Needed: 2,000 a year of a split ring that grips an O-ring from outside and stops two vacuum flanges near their clamps. Sizes are from the joint's axis and mid-plane.

- O-ring cord: 5.2 mm thick on a 273.2 mm circle. The ring must not slip off it either way.
- Flanges close to 3.9 mm. The cord, 21.3 mm² in section, then spreads the ring by about 0.9 mm a side and must find room. Inside it is a 269 mm rim with a 1.1 mm² hollow.
- A tension spring, 1.5 mm across and 32 mm long, bridges the split. Its axis passes 142.05 mm from the joint's axis. Anchor it 14 mm each side of the split's middle, for a 10 N pull.
- As assembled, stay within the 290 mm flange rim.
- Mass: 40 g at most.
- Room air, up to 150 °C.
- Lathe swing: 280 mm.

A ring round this cord is too large for the lathe, and steel would be too heavy. One turn of extruded 6063-T6 weighs about 30 g and has the same section all round.

Two rims of 0.4 mm radius bear on the cord above and below its equator, overlapping it by 0.43 mm, so the ring must spread before it can slide off. Between them a 40° V groove, 1.4 mm deep, takes displaced rubber. Spread by 0.9 mm, the ring leaves about 24 mm² for the cord's 21.3. The thickness is 3.9 mm, to meet both flanges.

The split is 2°, about 5 mm, and free to widen. The ring is rolled 16° further round than it sits: free, its ends overlap, so on the cord it grips. A groove in the back, 1.6 mm wide and 2.2 mm deep, sinks the spring 0.7 mm below the surface at the split. At each anchor, ball punches dent both faces by 0.6 mm and close the groove to 0.8 mm over the 1.5 mm spring. The back swells there by 0.25 mm, to a radius of 143.75 mm, inside the rim's 145. The 10 N hold needs a pull test.

The model, in build123d:

```python
"""Outer ring."""

from math import radians, sqrt, tan
from build123d import *

WEB = 3.9  # the flanges' stop: squeezes the fitted cord by 25%
ORING_BORE = 258  # free
CORD = 5.3  # free: the flanges squeeze it along the axis, the rings only locate it
SEAT_D = 268  # stretches the O-ring by 3.8%, and one at the top of its tolerance by 3%
OUTER_D = 287
RIM_R = 0.4  # round rims spare the rubber
VEE_ANGLE = 40  # the groove takes the rubber's growth when hot
VEE_R = 1.1  # at its root
GROOVE_DEPTH = 2.2  # all round the back; the spring lies on its floor
GROOVE_W = 1.6
CORNER_R = 0.4
GAP_ANGLE = 2  # on the cord; it opens further as the squeezed cord widens
STAKE_PITCH = 28  # the second stake mirrors the first
STAKE_IN = 1.5  # from the back
DENT_R, DENT_DEPTH = 1.2, 0.6  # left by a ball punch in each face
SWELL = 0.25  # of the back
STAKE_MOUTH = 0.8  # what is left of the groove's width
SPRING_D = 1.5
SPRING_L = 32  # over its loops, stretched by 4.2: it pulls with 1.5 N, and with 2.8 N between closed flanges
FITTED_CORD = CORD * sqrt((ORING_BORE + CORD) / (SEAT_D + CORD))  # stretching thins it
SEAL_R = (SEAT_D + FITTED_CORD) / 2
OUTER_R = OUTER_D / 2
RIM_Z = WEB / 2 - RIM_R
RIM_X = SEAL_R + sqrt((FITTED_CORD / 2 + RIM_R) ** 2 - RIM_Z**2)  # both rims bear on the cord
SPRING_X = OUTER_R - GROOVE_DEPTH + SPRING_D / 2
STAKE_X = sqrt((OUTER_R - STAKE_IN) ** 2 - (STAKE_PITCH / 2) ** 2)


def outer_section():
    """The extruded profile, a V groove toward the cord and a U groove in its back; x is the radius."""
    flank = radians(VEE_ANGLE / 2)
    mouth_x = RIM_X - RIM_R / tan(flank / 2)
    apex_x = mouth_x + WEB / 2 / tan(flank)
    with BuildSketch() as section:
        Polygon((apex_x, 0), (mouth_x, -WEB / 2), (OUTER_R, -WEB / 2), (OUTER_R, WEB / 2), (mouth_x, WEB / 2), align=None)
        fillet(section.vertices().group_by(Axis.X)[1], VEE_R)  # root
        with Locations((OUTER_R, 0)):
            SlotOverall(2 * GROOVE_DEPTH, GROOVE_W, mode=Mode.SUBTRACT)  # back groove
        fillet(section.vertices().group_by(Axis.X)[-1], CORNER_R)  # back
        fillet(section.vertices().group_by(Axis.X)[0], RIM_R)  # rims
    return section.sketch


def outer_blank():
    """The ring as it sits on the cord, before it is staked; as rolled, its free ends overlap."""
    with BuildPart() as ring:
        with BuildSketch(Plane.XZ.rotated((0, 0, GAP_ANGLE / 2))):
            add(outer_section())
        revolve(axis=Axis.Z, revolution_arc=360 - GAP_ANGLE)  # the gap lets it spring over the cord
    return ring.part


stakes = [(STAKE_X, side * STAKE_PITCH / 2) for side in (1, -1)]
ball_z = WEB / 2 + DENT_R - DENT_DEPTH
with BuildPart() as ring:
    with Locations(*stakes):  # the metal that the punches squeeze out, round the spring's end coils
        Cylinder(STAKE_IN + SWELL, WEB)
    fillet(ring.edges().filter_by(GeomType.CIRCLE), CORNER_R)
    with Locations((SPRING_X, 0)):
        Cylinder(SPRING_D / 2, SPRING_L, rotation=(90, 0, 0), mode=Mode.SUBTRACT)
        Box(2 * WEB, SPRING_L, STAKE_MOUTH, mode=Mode.SUBTRACT)
    add(outer_blank())
    with Locations(*stakes), Locations((0, 0, ball_z), (0, 0, -ball_z)):  # the punches' dents
        Sphere(DENT_R, mode=Mode.SUBTRACT)

result = ring.part
```
